We need the drone's main body, 60 a year, with no money for large tools. It sits on a machined frame and holds batteries, radio and flight electronics. Datum: ground level at the aircraft's centre, x aft, z up.

- Frame: top at z 286, 112 mm wide, with screws coming up at x −56 and 44 on the centreline.
- Two packs, 63.5 wide, 89.6 high, 174.5 long, 1.35 kg each: centred at y ±44.25, z 337, fronts at x −62.5. They slide in from the rear on grooves 6.5 wide and 3 deep, top and bottom, at y ±44.
- Arm roots, 25 mm round, at z 272: axes through (−141, ±92), 30° ahead of sideways, and (128, ±82), 36° behind. Each front root is also screwed to the body by four M3 screws from above, 21 and 31 mm inboard of its point and 4.5 mm to either side of its axis.
- Leg blocks, 32 × 26, pass through the sides at x 0, z 272.
- Radio base: x −90, z 338.
- A separate nose cover forms the outer wall ahead of x −100 above z 292; the body's shelf and screw posts may reach inside it. A top cover lands at z 407.
- Also fixed to the body: battery sockets at x −70, y ±42, z 337; a quarter-turn lock for both packs, on the centreline at x 112, z 337; the flight board, its underside at z 391; camera modules looking sideways (x −11, z 398), aft (z 398) and up (x 86); the nose bracket, by screws at x −146, y ±15, z 278.

Leads must pass from hull to deck.

Two open battery bays between a hull and a deck would normally mean several shells and joints. Laser-sintered PA12 needs no mould and has no trouble with undercuts, so I make hull, nose tower, centre spine and top deck in one piece, with 2 mm outer walls, or 1.4 mm in the sunk bands round the side cameras.

The spine is 24 mm wide and fits between the packs. It ties deck to hull, and it is hollow, so leads rise inside it. The two frame screws enter 9 mm posts beneath it.

Each pack runs on two rails 6 mm wide, with 0.25 mm of play on each side. The lower one is 3 mm high, and the upper one hangs 6.7 mm from the deck. The last 12 mm of each rail tapers to a 2 mm tip, so the pack finds it without careful aim.

The arm roots pass through 25.4 mm bores in square stubs, and the leg blocks through 32.6 × 26.6 mm openings. Both are loose fits, so most of the arm and leg load goes to the frame. The two front stubs are also screwed to their roots, so there the shell takes a share of the arm's load. The radio stands on a shelf with two ribs below, built out from the tower's rear wall.

The part in CadQuery (millimetres):

```python
"""Body shell. Hull, nose tower, spine and top deck in one, round the two battery bays."""

import math
import cadquery as cq

ARM_Z = 272
FRONT_HINGE, FRONT_SWEEP = (-141, 92), -30
REAR_HINGE, REAR_SWEEP = (128, 82), 36
ROOT_BAND = -14
BARREL_D = 25
ROOT_SEAT = -50
STUB_SCREWS, STUB_SEAT = [(x, y) for x in (-21, -31) for y in (-4.5, 4.5)], 15
BOND_GAP = 0.2
PIVOT_THREAD = 5
WALL = 2
HULL_Z = (255, 292)
DECK_Z = (386, 407)
TOP_Z = 411
NOSE_X, NOSE_SEAM, TOWER_BACK, TAIL_X, HULL_HALF, DECK_HALF = -146, -100, -63, 114, 70, 66
HULL_PLAN = [(NOSE_X, 34), (-122, 60), (-95, HULL_HALF), (100, HULL_HALF), (120, 46)]
DECK_PLAN = [(NOSE_X, 34), (-122, 60), (-86, DECK_HALF), (62, DECK_HALF), (103, 60), (TAIL_X, 33)]
PLAN_R = 9
STUB, STUB_R, STUB_END = 33, 10, ROOT_BAND - 1
SPINE_HALF, SPINE_END, SPINE_SCREW_X, RISER_X = 12, 112, (-56, 44), (56, 92)
RAIL_Y, RAIL_W, RAIL_H, RAIL_END, RAIL_LEAD, RAIL_TIP = 44, 6, 3, 100, 12, 2
TOWER_TIES, DECK_TIE_X, DECK_TIE_Y, BRIDGE_H = ((46, 366), (58, 372)), 70, 25, 4
TOP_SCREWS = [(x, s * y) for x, y in ((79, 56), (17, 59), (-46, 59), (-111, 54)) for s in (1, -1)]
EYE_BAND = (140, 15)
PANEL_DEPTH = 0.6
NOSE_SCREWS = [(x, s * y, z) for x, y, z in ((-131, 40, 327), (-106, 63, 385)) for s in (1, -1)]  # under the heads
NOSE_GRIP = 6
RANGER_PITCH = 12
LENS_D = 10
RANGER_D = 8
MODULE_T = 6
SIDE_EYE_X, SIDE_EYE_Z, SIDE_BASE, SIDE_BAR_Y = -11, 398, 122, 55
TOP_EYE_X = 86
TOP_BAR_Z = 406
UPRIGHT_SCREW_Y = 37
REAR_BASE = 40
PILOT_HOLE, SMALL_PILOT = 2.3, 1.7  # for 2.9 and 2.2 tapping screws
FRAME_Z = (258, 286)
FRAME_HALF = 56
FLIGHT_Z = 391
FLIGHT_SCREWS = [(x, y) for x in (-26, 44) for y in (27.5, -27.5)]
RADIO_X = -90
RADIO_Z = 338
RADIO_EAR_Y = 26
PACK_PLAY = 0.5  # above the packs, and before them, where rubber buffers take it up
PACK_Z = 337
PACK_H = 89.6
SOCKET_AT = (-70, 42, 0)
SOCKET_HALF = 5.5
SOCKET_SCREW = 11
BUFFER_AT, BUFFER_D, BUFFER_H = (TOWER_BACK - 2, 24, -14), 8, 3  # in a pack's frame
KNOB_TURN = 90
MAGNET_R = 8
KEY_R, KEY_W, KEY_H, KEY_ARC = 8, 3, 4, (90, 150)
DETENT_ANGLE = -60
DETENT_D = 6
DETENT_L = 7
BRACKET_SCREW_Y = 15
BRACKET_SCREW_Z = 278
SIDES = (1, -1)  # right, left

# the hinges' frames, x outward along the arm
STUBS = [
    cq.Location((x, s * y, ARM_Z), (0, 0, 1), s * (90 - sweep))
    for (x, y), sweep in ((FRONT_HINGE, FRONT_SWEEP), (REAR_HINGE, REAR_SWEEP))
    for s in SIDES
]


def block(xs, ys, zs):
    size = [abs(b - a) for a, b in (xs, ys, zs)]
    return cq.Workplane(origin=(sum(xs) / 2, sum(ys) / 2, sum(zs) / 2)).box(*size)


def posts(spots, d, zs):
    """Upright bosses or holes."""
    return cq.Workplane(origin=(0, 0, zs[0])).pushPoints(spots).circle(d / 2).extrude(zs[1] - zs[0])


def pegs(spots, d, xs):
    """Bosses or holes that lie along x, at places (y, z)."""
    return cq.Workplane("YZ", origin=(xs[0], 0, 0)).pushPoints(spots).circle(d / 2).extrude(xs[1] - xs[0])


def both_halves(half):
    return [(x, -y) for x, y in half] + half[::-1]


def plan(half, z, height, inset=0):
    """The body's outline from its right half, with round corners."""
    outline = cq.Workplane(origin=(0, 0, z)).polyline(both_halves(half)).close()
    if inset:
        outline = outline.offset2D(-inset)
    return outline.extrude(height).edges("|Z").fillet(PLAN_R - inset)


def eye_windows(bar, base, depth):
    """Two stereo lenses and the infrared pair between them."""
    return (
        bar.rarray(base, 1, 2, 1).circle((LENS_D + 0.4) / 2)
        .rarray(RANGER_PITCH - 2, 1, 2, 1).circle((RANGER_D + 0.4) / 2)
        .extrude(depth)
    )


def rail(y, z, height):
    """A battery rail, tapered where the pack first meets it."""
    half = [(TOWER_BACK, RAIL_W / 2), (RAIL_END - RAIL_LEAD, RAIL_W / 2), (RAIL_END, RAIL_TIP / 2)]
    return cq.Workplane(origin=(0, y, z)).polyline(both_halves(half)).close().extrude(height)


def around(r, angle):
    return r * math.cos(math.radians(angle)), r * math.sin(math.radians(angle))


floor, pack_top = DECK_Z[0] + WALL, PACK_Z + PACK_H / 2

hull = plan(HULL_PLAN, HULL_Z[0], HULL_Z[1] - HULL_Z[0])
root = block((ROOT_SEAT + 1, STUB_END), (-STUB / 2, STUB / 2), (-STUB / 2, STUB / 2)).edges("|X").fillet(STUB_R)
for stub in STUBS:
    hull = hull.union(root.val().moved(stub))

shell = (
    plan(DECK_PLAN, HULL_Z[1], DECK_Z[1] - HULL_Z[1])
    .cut(block((TOWER_BACK, TAIL_X + 1), (-HULL_HALF, HULL_HALF), (HULL_Z[1], DECK_Z[0])))
    .union(block((TOWER_BACK, SPINE_END), (-SPINE_HALF, SPINE_HALF), (HULL_Z[1], DECK_Z[0])))
    .union(hull)
)

# the rooms
upper_room = plan(DECK_PLAN, HULL_Z[1] - WALL, DECK_Z[1] - HULL_Z[1] + WALL, WALL).cut(
    block((TOWER_BACK - WALL, TAIL_X), (-HULL_HALF, HULL_HALF), (HULL_Z[0], floor))
)
way = (WALL - SPINE_HALF, SPINE_HALF - WALL)
shell = (
    shell.cut(plan(HULL_PLAN, HULL_Z[0], HULL_Z[1] - HULL_Z[0] - WALL, WALL))
    .cut(upper_room)
    .cut(block((SPINE_SCREW_X[0] + 5, SPINE_SCREW_X[1] - 5), way, (HULL_Z[0], floor)))
    .cut(block((SPINE_SCREW_X[0] - 5, RISER_X[1] + 6), way, (HULL_Z[1] + 8, floor)))
    .cut(block(RISER_X, way, (HULL_Z[0], floor)))
    .cut(block((NOSE_X - 1, NOSE_SEAM), (-HULL_HALF, HULL_HALF), (HULL_Z[1], TOP_Z)))
)

# hull: seats for the frame and the nose bracket, ways for the hinge roots and leg sockets
spine_screws = [(x, 0) for x in SPINE_SCREW_X]
shell = shell.union(posts(spine_screws, 9, (FRAME_Z[1], HULL_Z[1])))
shell = shell.cut(posts(spine_screws, PILOT_HOLE, (FRAME_Z[1], FRAME_Z[1] + 10)))
barrel = pegs([(0, 0)], BARREL_D + 0.4, (ROOT_SEAT, STUB_END))
for stub in STUBS:
    shell = shell.cut(barrel.val().moved(stub))
shanks = posts(STUB_SCREWS, 3.4, (0, STUB_SEAT))
heads = posts(STUB_SCREWS, 6.4, (STUB_SEAT, HULL_Z[1] - ARM_Z))
for stub in STUBS[:2]:
    shell = shell.cut(shanks.val().moved(stub)).cut(heads.val().moved(stub))
bracket_screws = [(s * BRACKET_SCREW_Y, BRACKET_SCREW_Z) for s in SIDES]
shell = shell.union(pegs(bracket_screws, 7, (NOSE_X + 1, NOSE_X + 10)))
shell = shell.cut(pegs(bracket_screws, PILOT_HOLE, (NOSE_X, NOSE_X + 8)))
for s in SIDES:
    shell = shell.cut(block((-16.3, 16.3), (s * FRAME_HALF, s * HULL_HALF), (ARM_Z - 13.3, ARM_Z + 13.3)))
    for z in (HULL_Z[1], pack_top + PACK_PLAY - RAIL_H):
        shell = shell.union(rail(s * RAIL_Y, z, RAIL_H if z < PACK_Z else DECK_Z[0] - z))

# tower: posts for the nose cover, seats for the battery sockets and buffers, tie bridges, shelf for the radio
for x, y, z in NOSE_SCREWS:
    end = TOWER_BACK - 1 if z < RADIO_Z else x + NOSE_GRIP + 12
    shell = shell.union(pegs([(y, z)], 8, (x + NOSE_GRIP, end)))
    shell = shell.cut(pegs([(y, z)], PILOT_HOLE, (x + NOSE_GRIP, x + NOSE_GRIP + 9)))
for s in SIDES:  # each socket is turned with its pack, so plus is outboard in both bays
    x, y, z = SOCKET_AT[0], s * SOCKET_AT[1], PACK_Z + s * SOCKET_AT[2]
    screws = [(y, z - SOCKET_SCREW), (y, z + SOCKET_SCREW)]
    seat_half = SOCKET_SCREW + 6.2
    shell = shell.union(block((x - WALL, TOWER_BACK), (y - 11.2, y + 11.2), (z - seat_half, z + seat_half)))
    shell = shell.union(pegs(screws, 7, (x - 9, x)))
    shell = shell.cut(pegs(screws, PILOT_HOLE, (x - 8, x)))
    for xs, half in (((x, TOWER_BACK), SOCKET_SCREW + 4.2), ((x - WALL, x), SOCKET_HALF + 0.2)):
        shell = shell.cut(block(xs, (y - 9.2, y + 9.2), (z - half, z + half)))
    buffer_x, buffer = BUFFER_AT[0], [(s * BUFFER_AT[1], PACK_Z + s * BUFFER_AT[2])]
    shell = shell.union(pegs(buffer, BUFFER_D + 2 * WALL, (buffer_x - WALL, buffer_x)))
    shell = shell.cut(pegs(buffer, BUFFER_D + 0.6, (buffer_x, buffer_x + BUFFER_H)))
for s in SIDES:
    back = TOWER_BACK - WALL
    for y, z in TOWER_TIES:
        ys = (s * y - 2, s * y + 2)
        shell = shell.union(block((back - BRIDGE_H, back), ys, (z - 5.5, z + 5.5)))
        shell = shell.cut(block((back - BRIDGE_H / 2, back), ys, (z - 2.5, z + 2.5)))
    xs, y = (DECK_TIE_X - 2, DECK_TIE_X + 2), s * DECK_TIE_Y
    shell = shell.union(block(xs, (y - 5.5, y + 5.5), (floor, floor + BRIDGE_H)))
    shell = shell.cut(block(xs, (y - 2.5, y + 2.5), (floor, floor + BRIDGE_H / 2)))
ears = [(RADIO_X, s * RADIO_EAR_Y) for s in SIDES]
shell = shell.union(
    block((RADIO_X - 18, TOWER_BACK - 1), (-RADIO_EAR_Y - 5, RADIO_EAR_Y + 5), (RADIO_Z - 3, RADIO_Z))
)
for y in (-14, 14):
    shell = shell.union(
        cq.Workplane("XZ", origin=(0, y, 0))
        .polyline([(RADIO_X - 14, RADIO_Z - 2), (TOWER_BACK - 1, RADIO_Z - 18), (TOWER_BACK - 1, RADIO_Z - 2)])
        .close()
        .extrude(WALL / 2, both=True)
    )
shell = shell.union(posts(ears, 7, (RADIO_Z - 9, RADIO_Z)))
shell = shell.cut(posts(ears, PILOT_HOLE, (RADIO_Z - 9, RADIO_Z)))

# deck: bosses for board, upward module and cover; windows
for spots, top, d in (
    (FLIGHT_SCREWS, FLIGHT_Z, 5.5),
    (TOP_SCREWS[:6], DECK_Z[1], 6.5),
    ([(TOP_EYE_X, s * UPRIGHT_SCREW_Y) for s in SIDES], TOP_BAR_Z - MODULE_T, 6.5),
):
    shell = shell.union(posts(spots, d, (min(floor, top - 7), top)))
    shell = shell.cut(posts(spots, SMALL_PILOT, (max(top - 10, DECK_Z[0] - 0.8), top)))
for s in SIDES:
    bar = cq.Workplane("XZ", origin=(SIDE_EYE_X, s * (SIDE_BAR_Y - 1), SIDE_EYE_Z))
    shell = shell.cut(eye_windows(bar, SIDE_BASE, -s * 13))
    band = block(
        (SIDE_EYE_X - EYE_BAND[0] / 2, SIDE_EYE_X + EYE_BAND[0] / 2),
        (s * (DECK_HALF - PANEL_DEPTH), s * DECK_HALF),
        (SIDE_EYE_Z - EYE_BAND[1] / 2, SIDE_EYE_Z + EYE_BAND[1] / 2),
    )
    shell = shell.cut(band.edges("|Y").fillet(4))
rear_bar = cq.Workplane("YZ", origin=(TAIL_X - WALL - 1, 0, SIDE_EYE_Z))
shell = shell.cut(eye_windows(rear_bar, REAR_BASE, 4))

# spine's end: the lock's insert, the quarter-turn track for its key, its detent and its sensor
detent_y, detent_z = around(KEY_R, DETENT_ANGLE)
shell = (
    shell.cut(pegs([(detent_y, PACK_Z + detent_z)], DETENT_D + BOND_GAP, (SPINE_END - DETENT_L, SPINE_END)))
    .cut(pegs([(0, PACK_Z)], PIVOT_THREAD + 1, (SPINE_END - 10, SPINE_END)))
    .cut(pegs([(MAGNET_R, PACK_Z)], 5.2, (SPINE_END - 16, SPINE_END)))
)
start, end = KEY_ARC[0], KEY_ARC[1] + KNOB_TURN
inner, outer = KEY_R - (KEY_W + 0.5) / 2, KEY_R + (KEY_W + 0.5) / 2
track = (
    cq.Workplane("YZ", origin=(SPINE_END, 0, PACK_Z))
    .moveTo(*around(outer, start))
    .threePointArc(around(outer, (start + end) / 2), around(outer, end))
    .tangentArcPoint(around(inner, end), relative=False)
    .threePointArc(around(inner, (start + end) / 2), around(inner, start))
    .tangentArcPoint(around(outer, start), relative=False)
    .close()
    .extrude(-KEY_H - 0.5)
)
shell = shell.cut(track)

result = shell
```
